When the arch of a pipe vise drops shut, this latch must swing in by its own weight, hold up to 5.6 kN, and come free at the pull of a finger. It hangs on a 10 mm pin in a 12 mm slot; measured from the pin, the ledge it catches has its underside 78.5 mm below, running from 6 to 13 mm outboard and rising 5 degrees outward, with an outer face that slopes up and inboard. The slot's floor, a 40 mm radius centred 28 mm outboard and 3 mm below the pin, is there to rest against. Expect rain, oil and swarf, and a need for 5,000 a year.

A curved body with a rim and a web is cheap as a sand casting, painted against rain, and 5.6 kN on an offset tooth calls for ductile iron. It is 10.5 mm thick, so it falls freely in the 12 mm slot, with a 5.5 mm web inside the rim.

The body bulges well outboard of the pin. That puts its mass outboard, and gravity swings the tooth inward until a milled heel meets the slot's floor. The tooth's face is milled parallel to the ledge with 1 mm of clearance. At the middle of the contact the pull leans about 2 degrees the right way and draws the hook in. The tooth's underside slopes, so the ledge pushes it out on closing.

The throat lies 17.5 mm outboard, about 4 mm clear of the ledge's tip. Its corner has a 5 mm radius, where I estimate 265 MPa against a proof stress of 370, still to be tested.

The part in CadQuery (millimetres):

```python
"""Hook; its pin's axis lies at x = -59, z = 122, and outboard is -X."""

from math import copysign, radians, tan
import cadquery as cq

DRAFT = 2
HOOK_X = -59
HOOK_Z = 122
PIVOT_HOLE = 10.2
HOOK_T, HOOK_WEB = 10.5, 5.5
CATCH_X, CATCH_Z, CATCH_SLOPE, LATCH_PLAY = 65, 43.5, 5, 1
CATCH_RISE = tan(radians(CATCH_SLOPE))  # 2 degrees past square to the hook's pull, so that the load draws it in
HOOK_THROAT = -76.5
HOOK_NOTCH = 12
HOOK_CORNER = 5
TOOTH_Z = CATCH_Z - LATCH_PLAY - (HOOK_THROAT + CATCH_X) * CATCH_RISE
HOOK_HEEL = (-50, 104)  # the milled face on which the hook rests
HOOK_EYE = [(-48, 104.2, 2), (-47, 114, 2), (-49, 118, 3), (-49, 133, 10)]
HOOK = [*HOOK_EYE, (-69, 133, 7), (-92.5, 87, 170), (-104.5, 44, 55), (-98, 16.5, 12), (-74, 21, 28),
        (-64, 37, 4), (-64, 44, 1.5), (-76.5, 45, 5), (-71.5, 74, 90), (-61, 102, 4)]
HOOK_RECESS = [(-75, 114, 4), (-88.5, 86, 160), (-100, 44, 50), (-94.5, 22, 7), (-78, 25.5, 20), (-71, 34.5, 1.5),
               (-88, 37, 7), (-77.5, 74, 90), (-65.5, 104, 3)]


def outline(offset, corners, inset=0):
    """A wire through counterclockwise corners (x, y, radius), moved inward by inset."""
    wire = cq.Workplane("XZ", origin=(0, -offset, 0))
    points = [cq.Vector(x, y, 0) for x, y, _ in corners]
    for i, (point, corner) in enumerate(zip(points, corners)):
        u = (point - points[i - 1]).normalized()
        v = (points[(i + 1) % len(points)] - point).normalized()
        side = copysign(1, u.cross(v).z)  # 1 at an outer corner, -1 at an inner one
        nu, nv = cq.Vector(-u.y, u.x, 0), cq.Vector(-v.y, v.x, 0)
        center = point + (nu + nv) * (side * corner[2] / (1 + u.dot(v)))
        reach = side * corner[2] - inset
        start, middle, end = [
            (center - n * reach).toTuple()[:2] for n in (nu, (nu + nv).normalized(), nv)
        ]
        wire = wire.lineTo(*start) if i else wire.moveTo(*start)
        wire = wire.threePointArc(middle, end)
    return wire.close().val()


def drafted(offset, corners, height, edge, angle=DRAFT):
    """A cast form that rises (or sinks) from an outline on a plane, with draft and a rounded far edge."""
    inset = abs(height) * tan(radians(angle))
    form = cq.Solid.makeLoft(
        [outline(offset, corners), outline(offset + height, corners, inset)], True
    )
    far = "<Y" if height > 0 else ">Y"
    return cq.Workplane(obj=form).faces(far).edges().fillet(edge)


def hook_casting():
    hook = drafted(0, HOOK, HOOK_T / 2, 1.2).cut(
        drafted(HOOK_T / 2, HOOK_RECESS, -(HOOK_T - HOOK_WEB) / 2, 1.2, 10)
    )
    rim = hook.faces("<Y").val().innerWires()[0].Edges()
    hook = hook.newObject(rim).fillet(1)
    return hook.mirror("XZ", union=True)


def make_hook():
    pivot = (
        cq.Workplane("XZ")
        .moveTo(HOOK_X, HOOK_Z)
        .circle(PIVOT_HOLE / 2)
        .extrude(HOOK_T, both=True)
    )
    # Faces of the tooth and the heel
    tooth = (
        cq.Workplane("XZ", origin=(HOOK_THROAT, 0, TOOTH_Z))
        .transformed(rotate=(0, 0, -CATCH_SLOPE))
        .moveTo(10, HOOK_NOTCH / 2)
        .rect(20, HOOK_NOTCH)
        .extrude(HOOK_T, both=True)
        .edges("|Y")
        .fillet(HOOK_CORNER)
    )
    heel = (
        cq.Workplane("XZ", origin=(HOOK_HEEL[0], 0, HOOK_HEEL[1]))
        .transformed(rotate=(0, 0, -CATCH_SLOPE))
        .moveTo(2.5, 0)
        .rect(5, 32)
        .extrude(HOOK_T, both=True)
    )
    return hook_casting().cut(pivot).cut(tooth).cut(heel)


result = make_hook()
```
